Please design the seal between a rover's electronics housing and its flat lid, for IP65 outdoors from -10 to 40 °C. The housing is a thin sheet tray, 556 × 220 mm outside its walls, with a flat rim 26 mm wide turned outward all round. The lid covers the rim to its edge.

Hard stops hold rim and lid 2 mm apart. From the tray's centre, eight stops of 12 mm diameter stand at x ±96 and ±288, y ±125. Six of 7.9 mm stand at x ±293, y 0 and ±62. Screws pass through them, up to 192 mm apart, and the sheet between is only 1.2 to 1.5 mm thick, so the seal must not push hard. Along both long sides the screws pull the lid up flat against the underside of a frame rail, 30 mm wide, which covers the rim's whole width. It will be opened for repairs. 12 a year.

Thin sheet with screws 192 mm apart would bow over solid rubber. Even foam would lift the lid there if it lay free, but the rails hold it flat along the long sides, and on the short sides the screws are only about 63 mm apart. I use soft closed-cell EPDM foam, which stands weather and doesn't soak up water. It is 3 mm thick, so the 2 mm stops squeeze it by a third when new, whatever the screws' torque. Foam takes a set under load, so measure it at each repair, and renew it once it stays thinner than 2.5 mm.

The band is as wide as the rim: 608 × 272 mm outside, 556 × 220 mm inside. That leaves 9 mm of unbroken foam between the inner edge and the nearest hole, so a wet screw stays outside the sealed line.

The holes for the large stops are 12 mm, a snug fit that also locates the foam. Those for the small ones are 8.2 mm. It is cut in one piece from sheet, without joints at the corners.

CAD program (build123d, mm):

```python
"""Housing gasket."""

import math
from build123d import *

gasket_t = 3
stop_d = {4: 7.9, 6: 12}  # the stops in a gasket, round its screws
rear_rail_y = -265
mid_rail_y = -15
tub_y = (rear_rail_y + mid_rail_y) / 2
tub_w = 556
tub_len = 220
tub_flange = 26
tub_hangers = [(x, y - tub_y) for x in (-288, -96, 96, 288) for y in (rear_rail_y, mid_rail_y)]
tub_seam_screws = [(s * 293, y) for s in (-1, 1) for y in (-62, 0, 62)]


def outline(corners, plane=Plane.XY):
    """A closed sketch through corners (x, y) or (x, y, radius)."""
    ends = []
    for before, here, after in zip(corners[-1:] + corners[:-1], corners, corners[1:] + corners[:1]):
        point, radius = Vector(here[:2]), here[2] if len(here) > 2 else 0
        back, on = (Vector(before[:2]) - point).normalized(), (Vector(after[:2]) - point).normalized()
        half = math.radians(back.get_angle(on)) / 2
        leg = radius / math.tan(half)
        crown = point + (back + on).normalized() * (radius / math.sin(half) - radius) if radius else None
        ends.append((point + back * leg, crown, point + on * leg))
    with BuildSketch(plane) as sketch:
        with BuildLine():
            for (start, middle, end), following in zip(ends, ends[1:] + ends[:1]):
                if middle is not None:
                    ThreePointArc(start, middle, end)
                if (following[0] - end).length > 1e-6:
                    Line(end, following[0])
        make_face()
    return sketch.sketch


def pad(sketch, way, start, end, mode=Mode.ADD):
    """Extrudes a sketch along a direction, from start to end."""
    extrude(sketch.moved(Location(Vector(way) * start)), amount=end - start, dir=way, mode=mode)


def block(x0, x1, y0, y1, z0, z1, radius=0, mode=Mode.ADD):
    """A box between its six faces, with rounded upright edges."""
    pad(outline([(x0, y0, radius), (x1, y0, radius), (x1, y1, radius), (x0, y1, radius)]), UP, min(z0, z1), max(z0, z1), mode)


def rounds(way, points, d, start, end, mode=Mode.ADD):
    """Cylinders along x, y or z from start to end; points gives the two other coordinates, in the order x, y, z."""
    plane = {RIGHT: Plane.YZ, AHEAD: Plane.XZ, UP: Plane.XY}[way]
    with BuildSketch(plane) as sketch:
        with Locations(*points):
            Circle(d / 2)
    pad(sketch.sketch, way, min(start, end), max(start, end), mode)


def holes(way, points, d, start, end):
    rounds(way, points, d, start, end, Mode.SUBTRACT)


RIGHT, AHEAD, UP = (1, 0, 0), (0, 1, 0), (0, 0, 1)
CUT = Mode.SUBTRACT


def rim_sheet(width, length, flange, t):
    block(-width / 2 - flange, width / 2 + flange, -length / 2 - flange, length / 2 + flange, 0, t, 3)


# Between the housing's rim and its lid
with BuildPart() as gasket:
    rim_sheet(tub_w, tub_len, tub_flange, gasket_t)
    block(-tub_w / 2, tub_w / 2, -tub_len / 2, tub_len / 2, 0, gasket_t, 3, CUT)
    holes(UP, tub_hangers, stop_d[6], 0, gasket_t)
    holes(UP, tub_seam_screws, stop_d[4] + 0.3, 0, gasket_t)

result = gasket.part
```
